A 0.57 kg coated iron weight hangs on the rising leg of a tap's spray hose, and this part fixes it there, fitted by hand under the sink. The hose is 10.5 mm across with an 11.5 mm ferrule at the end from which everything is threaded on; the weight is 30 mm high, and its eye is 16 mm at mid-height (z = 0) and widens at 7.5 degrees a side toward both faces, with another part standing in it from z = 4.6 upward. It carries 5.6 N as the hose rises and falls 400 mm, and at the end of the pull the weight is held from above while the user tugs the hose up; the cupboard is damp, and the yearly need is 50,000.

The weight must grip a braided hose without tools or damage, so the part is a rubber cone. EPDM stands the damp and stretches the tenth it needs to pass the ferrule. It is pressed in a shut mould, with walls from 3 to 5.9 mm.

Pushed up from below, the cone matches the eye's 7.5 degrees. It is 16.5 mm across at z = 0, where the eye is 16 mm, so it is pressed in by 0.25 mm all round and closes its 10.5 mm bore on the hose. The weight bears down on it and a tug on the hose draws it up; both tighten the grip. The slope is only 0.13, less than rubber's friction, so it stays put when the load goes.

At 22 mm long it stands 7 mm out of the weight's lower face, where fingers can push it home or pull it free.

The model, in CadQuery:

```python
"""Weight wedge. Pushed up into the weight's eye, it closes on the hose; the weight bears down on it."""

from math import radians, tan
import cadquery as cq

HOSE_D = 10.5
WEIGHT_EYE = 16
WEDGE_L = 22
WEDGE_ANGLE = 7.5

WEDGE_TAPER = tan(radians(WEDGE_ANGLE))

tip = WEIGHT_EYE + 0.5
wedge = (
    cq.Workplane("XZ")
    .polyline([
        (HOSE_D / 2, 0),
        (tip / 2, 0),
        (tip / 2 + WEDGE_TAPER * WEDGE_L, -WEDGE_L),
        (HOSE_D / 2, -WEDGE_L),
    ])
    .close()
    .revolve(360, (0, 0, 0), (0, 1, 0))
)

result = wedge
```
